Design the hood over a carriage's rollers, where a 74 mm wide dust strip rises and falls. Heights are from the module's top surface, which the hood must not touch. It rests on four ears at +7.1, reaching 67.5 mm along and 52 across from the centre, with M3 threads at ±56, ±47. Two 3 mm roller pins, 109 long, lie in open slots at ±63.5, flush with the ears' tops, and must be kept in. Their 10 mm rollers press the strip down and reach up to +10.6. Between them the strip passes over lifting rollers at +10.1; it is slack and may arch up and brush the hood. Two bars, 96 long, stand 76 apart inside and 114 outside, and a plate, 104 mm wide along the travel, covers the middle at +17. Beyond the plate, at one end, a sheet-metal shelf for a drag chain passes over the hood's whole width at +16.5; it travels with the carriage. Felt at both ends wipes the strip. Loads are a few newtons; dust is the enemy. 300 a year.

Since the loads are small, the space between strip and plate decides the shape. The hood is 144 × 114 mm and 15 high, with 1 mm free below it, 1 mm under the plate and 0.5 mm under the shelf. Its ceiling is at +12, 1.9 mm above the strip on its lifting rollers and 1.4 mm above the pressing rollers, which still leaves a 4 mm roof. It is flat, so a slippery tape can go where the strip brushes it.

In the middle it narrows to 75.6 mm, so it drops between the bars with 0.2 mm a side. At the ends its 2 mm walls reach down round the ears and stop the pins from wandering out sideways. The corners stay solid above the ears, 8.9 mm thick. They seat there and close the pins' slots, so the pins need no clips, and they give the countersunk M3 heads enough metal. It is milled from 6061-T6 plate in two set-ups. The end walls also give the felt a flat face to be glued to.

CAD program (build123d, mm):

```python
"""X lid, the hood. z = 0 is the module's underside; its top surface, from which the brief counts heights, is at z = 62."""

import math
from types import SimpleNamespace
from build123d import *

CLEARANCE = {3: 3.4, 4: 4.5, 5: 5.5, 6: 6.6}
COUNTERBORE = {3: 6.5, 4: 7.5, 5: 9, 6: 11}
COUNTERSINK = {3: 6.72, 4: 8.96}
EDGE = 0.5
COIL_HEIGHT = 28.4
AIR_GAP = 0.6
TRACK_HEIGHT = 9.7
MOTOR_STACK = COIL_HEIGHT + AIR_GAP + TRACK_HEIGHT
SADDLE_PLATE = 8.3
HEAD_WIDTH = 16
HEAD_GAP = 0.8  # screw play, tape and seats leave 0.35 to 1.25; the head reads from 0.1 to 1.5
SCALE_THICK = 1.5
SCALE_DROP = 9
SCALE_LEDGE = 1
BOARD_LENGTH = 18
BOARD_THICK = 1.6
SPACER = 25
LID_RELIEF = (4, 2)
MOTOR_CABLE = 5
SADDLE_CLAMP = (9, 39, 6.5)
COVER_TOP = 3
STRIP_THICK, STRIP_RADIUS = 0.1, 20
PIN_D = 3
ROLLER_RIDE = 0.5
RIDE, LID_WALL, LID_CORNER, LID_SEAM, INSIDE_R = 1, 2, 3.5, 0.2, 3.2
X = SimpleNamespace(
    name="X", length=1040, half=67.5, base_half=66.5, height=62, seam=38, slot_z=29, slot_depth=4.6, groove=(5.5, 10), shoulder=4,
    strip=74, strip_ends=(-520, 465), stroke=760, mid=-17.5, at=-112,
    lid=(72, 57), top=79, bar=(48, 38), lid_screw=(56, 47), cap_screws=[(61.5, 6)], cap_half=67.5, cap_corner=4,
    floor=7, wall=58.5, wall_top=48, mouth=31, roof=4,
    coil=(151, 55), coil_at=9, coil_rows=(-10, 10), track=192, tracks=5,
    rail=(12, 8), rail_v=42.5, rail_seat=19, rail_length=970, rail_pitch=25, rail_web=3.5,  # MGN12 rail
    block=(45.4, 27, 13), block_lift=3, block_holes=(20, 20), block_thread=3.5, block_u=54,  # MGN12H block
    saddle=(75, 55.5), leg=(15, 29), post=(15.5, 17), neck=30, table_screw=(20.6, 23.5, 5), rib_screw_v=18,
    web=26, window=15, cable_holes=(12.2, 4.4), cable_z=67, roller=(10, 25), rollers=(2, 3), lift_u=31.5, press_u=63.5,
    end_screw=6, block_screw_v=48.5, buffer=20, buffer_v=38, foot_screw=5, scale=830, park=300, flag_u=-20,
)
Y = SimpleNamespace(
    name="Y", length=388, half=52, base_half=52, height=60, seam=31, slot_z=26.5, slot_depth=4.1, groove=(7, 17), shoulder=1,
    strip=54, strip_ends=(-194, 194), stroke=250, mid=0, at=6,
    lid=(56, 40), top=73, bar=(35, 28), lid_screw=(40.5, 32), cap_screws=[(47, 16.5), (33, 5.5)], cap_half=52.5, cap_corner=3,
    floor=6, wall=46, wall_top=41, mouth=21, roof=2.5,
    coil=(87, 45), coil_at=8.5, coil_rows=(0,), track=128, tracks=3,
    rail=(9, 6.5), rail_v=33.5, rail_seat=20.5, rail_length=365, rail_pitch=20, rail_web=3,  # MGN9 rail
    block=(39.9, 20, 10), block_lift=2, block_holes=(16, 15), block_thread=3, block_u=32,  # MGN9H block
    saddle=(48, 43.7), leg=(12, 23.3), post=(9, 10.5), neck=20, table_screw=(13.3, 15, 4), rib_screw_v=9,
    web=18, window=8.5, cable_holes=(5.8, -5.8), cable_z=64.1, roller=(8, 27.5), rollers=(1, 2), lift_u=22.5, press_u=48.5,
    end_screw=4, block_screw_v=39.5, buffer=10, buffer_v=32.5, foot_screw=4, scale=290, park=120,
    flag_u=0,
)
for m in (X, Y):
    m.coil_seat = m.floor + MOTOR_STACK
    m.saddle_top = m.coil_seat + SADDLE_PLATE
    m.block_top = m.rail_seat + m.block[2]
    m.track_width = m.coil[1] - 4
    m.datum = m.rail_v - m.rail[0] / 2
    m.coil_end = m.coil_at - m.coil[0] / 2
    m.board_u = m.coil_end - 1 - BOARD_LENGTH / 2
    m.board_z = m.coil_seat - SPACER - BOARD_THICK
    m.clamp_u = m.coil_end + SADDLE_CLAMP[0] / 2 - 0.5
    m.fence = m.rail_v + m.block[1] / 2
    m.foot_v = m.rail_v + (m.rail[0] + COUNTERBORE[m.foot_screw]) / 2
    m.foot_seat = m.rail_seat - m.foot_screw - 1.5
    m.scale_z = m.coil_seat - SCALE_DROP
    m.head_v = -(m.wall + SCALE_LEDGE - SCALE_THICK - HEAD_GAP - HEAD_WIDTH / 2)
    m.under = m.height + RIDE
    m.web_top = m.height + m.roller[0] - 0.5
    m.lid_top = m.top - 1
    m.ear = (m.press_u + 4, m.lid[1] - 5)
    m.ceiling = m.lid_top - m.roof
    m.lift_z = m.height + m.roller[0] / 2
    m.press_z = m.lift_z + STRIP_THICK + ROLLER_RIDE
    m.ear_top = m.press_z + PIN_D / 2
    m.ramp_u = m.press_u + math.sqrt(ROLLER_RIDE * (2 * STRIP_RADIUS - m.roller[0] - ROLLER_RIDE))
    m.lug = (m.lift_u + 3.5, m.rollers[0] * m.roller[1] / 2 + 0.3)
    m.lug_top = m.lift_z + 3
    m.duct_top = m.cable_z + MOTOR_CABLE / 2 + 0.1
    m.table_seat = m.web_top - m.table_screw[2] - 0.2
    m.post_thread = m.table_screw[2] + 5.5
    m.block_shoulder = m.height - COVER_TOP - 3.5
X_NEAR_CAP = (5, 63)
ADAPTER = (275, 104, 12)
UPPER_X = -6
SHEET, Y_BRACKET_SHEET = 1.2, 2
SHELF_Z = 78.5
Y_BRACKET_SCREW_Z = 9
Y_BRACKET_DROP = 8
LINK_PITCH = 20
LINK_HEIGHT = 20
LINK_TURN = 46
CROSS = X_NEAR_CAP[0] + X.length / 2 + X.at
X.place = Location((0, X_NEAR_CAP[0] + X.length / 2, 0), (0, 0, 90))
Y.place = Location((UPPER_X, CROSS, X.top + ADAPTER[2]))
X.carriage, Y.carriage = X.place * Pos(X.at, 0, 0), Y.place * Pos(Y.at, 0, 0)
X.on, X.moves, Y.on, Y.moves = "bed", "X carriage", "X carriage", "Y carriage"
X_CHAIN_PIN, Y_CHAIN_PIN = (-108, 961), (-41, 496)
Y_BRACKET_FLOOR = X.top + ADAPTER[2] + Y.height + Y_BRACKET_SCREW_Z - Y_BRACKET_DROP + Y_BRACKET_SHEET
X.chain = SimpleNamespace(links=51, still=24, reach=508, rise=40, camber=-4, power=-1, way=-1, end_up=-1,
                          place=Location((*X_CHAIN_PIN, SHEET + LINK_HEIGHT / 2), (0, 0, -90)))
Y.chain = SimpleNamespace(links=16, still=3, reach=64, rise=Y_BRACKET_FLOOR - SHELF_Z - SHEET, camber=20, power=10, way=1, end_up=1,
                          place=Location((*Y_CHAIN_PIN, SHELF_Z + SHEET + LINK_HEIGHT / 2)))
UP = (0, 0, 0)
STANDING = (Align.CENTER, Align.CENTER, Align.MIN)


def row(count, pitch, middle=0):
    return [middle + (k - (count - 1) / 2) * pitch for k in range(count)]


def four(u, v):
    return [(-u, -v), (u, -v), (u, v), (-u, v)]


def level(spots, z, looking=UP):
    return [Location((u, v, z), looking) for u, v in spots]


def oblong(u0, u1, v0, v1, radius=0):
    return [(u0, v0, radius), (u1, v0, radius), (u1, v1, radius), (u0, v1, radius)]


def centred(length, width, radius=0):
    return oblong(-length / 2, length / 2, -width / 2, width / 2, radius)


def both_sides(half):
    return half + [(-a, *rest) for a, *rest in reversed(half)]


def all_quarters(quarter):
    return both_sides([(a, -b, *rest) for a, b, *rest in reversed(quarter)] + quarter)


def lid_outline(m):
    u, v = m.bar[0] + LID_SEAM, m.bar[1] - LID_SEAM
    return all_quarters([(*m.lid, LID_CORNER), (u, m.lid[1]), (u, v, LID_CORNER)])


def lid_room(m):
    return centred(2 * (m.lid[0] - LID_WALL), 2 * (m.lid[1] - LID_WALL), INSIDE_R)


def lid_channel(m):
    return centred(2 * (m.lid[0] - LID_WALL), 2 * (m.bar[1] + 1), 2.2)


def sketch(plane, *outlines):
    """Faces from outlines, with their corner radii."""
    with BuildSketch(plane) as faces:
        for corners in outlines:
            if sum(a[0] * b[1] - b[0] * a[1] for a, b in zip(corners, corners[1:] + corners[:1])) < 0:
                corners = corners[::-1]
            Polygon(*[c[:2] for c in corners], align=None)
            for radius in {c[2] for c in corners if c[2:] and c[2]}:
                spots = [c[:2] for c in corners if c[2:] and c[2] == radius]
                fillet([v for v in faces.vertices() if any(math.dist((v.X, v.Y), s) < 1e-4 for s in spots)], radius)
    return faces.sketch


def countersunk(places, size):
    with Locations(*places):
        CounterSinkHole(CLEARANCE[size] / 2, COUNTERSINK[size] / 2, counter_sink_angle=90)


def chain_headings(chain, travel=0):
    """Each link's angle with the carriage so far from its drawn place: a flat run, the bend, and an arched upper run."""
    def headings(start, top):
        arch = lambda k: top + chain.camber * (max(k - start, 3) / (chain.links - 1 - start)) ** chain.power
        return [max(0, min((k - start) * LINK_TURN, arch(k))) for k in range(chain.links)]

    def miss(start, top):
        u, z = chain_pins(headings(start, top))[-1]
        return complex(u - chain.reach - chain.way * travel, z - chain.rise)

    start, top, step = (chain.links - 5 + (chain.reach + chain.way * travel) / LINK_PITCH) / 2, 175 - chain.camber / 2, 0.001
    for _ in range(20):
        off = miss(start, top)
        a, b = (miss(start + step, top) - off) / step, (miss(start, top + step) - off) / step
        start, top = start - (off / b).imag / (a / b).imag, top - (off / a).imag / (b / a).imag
    return headings(start, top)


def chain_pins(headings):
    pins = [(0, 0)]
    for angle in map(math.radians, headings):
        pins.append((pins[-1][0] + LINK_PITCH * math.cos(angle), pins[-1][1] + LINK_PITCH * math.sin(angle)))
    return pins


for m in (X, Y):
    lie = chain_headings(m.chain)
    m.links = [m.chain.place * Location((u, 0, z), (0, -angle, 0)) for (u, z), angle in zip(chain_pins(lie), lie)]
    m.fixed_end = m.chain.place * Rot(0, 0, 180)
    m.moving_end = m.chain.place * Location((m.chain.reach, 0, m.chain.rise), (0, 180, 0) if m is X else (0, 0, 180))
m = X

with BuildPart() as piece:
    extrude(sketch(Plane.XY.offset(m.under), lid_outline(m)), m.lid_top - m.under)
    chamfer(piece.faces().sort_by(Axis.Z)[-1].edges(), EDGE)
    extrude(sketch(Plane.XY.offset(m.under), lid_room(m)), m.ear_top - m.under, mode=Mode.SUBTRACT)
    extrude(sketch(Plane.XY.offset(m.ear_top), lid_channel(m)), m.ceiling - m.ear_top, mode=Mode.SUBTRACT)
    if m is Y:  # its ends pass over the strip clamps while the buffers give
        with Locations(*level([(u, 0) for u in row(2, 2 * m.lid[0] - LID_RELIEF[0])], m.under)):
            Box(LID_RELIEF[0], 2 * m.lid[1], LID_RELIEF[1], align=STANDING, mode=Mode.SUBTRACT)
    countersunk(level(four(*m.lid_screw), m.lid_top), 3)

result = piece.part
```
